Grain is pushed along a horizontal tube by an auger 37 mm in diameter, turning at 150 rpm, from a feed block to a discharge head. The seat in the block and the seat in the head lie 1,238 mm apart, and both are bored to suit the tube. A sideways M8 set screw holds it in the block. On the way it passes through a cabinet wall, 473 mm from the head's seat, which supports it; beyond that wall it carries the head with its downpipe, about 4 kg acting 0.72 m from the wall. The air is hot and dusty, and splashes of iron are possible. 20 pieces a year.

The tube guides the auger and is also the beam that holds the discharge head. Plain steel tube, 45 mm outside and 40 mm inside, does both. It is S355, sawn to 1,238 mm, so it reaches the bottom of both seats.

The 40 mm bore leaves 1.5 mm round the auger. That keeps the flight from rubbing, while little grain stays behind on the wall.

The load is small. 4 kg × 9.81 × 0.72 m is 28 N·m, and the section carries it with about 8 MPa. The 2.5 mm wall is there for the joints: it can be welded to the head, and it bears the point of the set screw at the other end. With no holes or threads in the tube, it can be turned to any angle while the head is lined up. Paint is enough outside.

The model, in OpenSCAD:

```openscad
// Feed tube, drawn upright: z runs from its end in the head's seat, at 0, to its end in the block.

$fn = 96;

HEAD_Y = 1902;
FEED_TUBE = [45, 2.5];
HOPPER_Y = 3200;
FEED_BLOCK = [80, 130, 80];
FEED_SOCKET = 25;
FEED_HEAD_SEAT = 20;
FEED_TUBE_L = HOPPER_Y - FEED_BLOCK[1] / 2 + FEED_SOCKET - HEAD_Y - FEED_HEAD_SEAT;

FEED_BORE = FEED_TUBE[0] - 2 * FEED_TUBE[1];

eps = 0.01;

difference() {
    cylinder(d = FEED_TUBE[0], h = FEED_TUBE_L);
    translate([0, 0, -eps])
        cylinder(d = FEED_BORE, h = FEED_TUBE_L + 2 * eps);
}
```
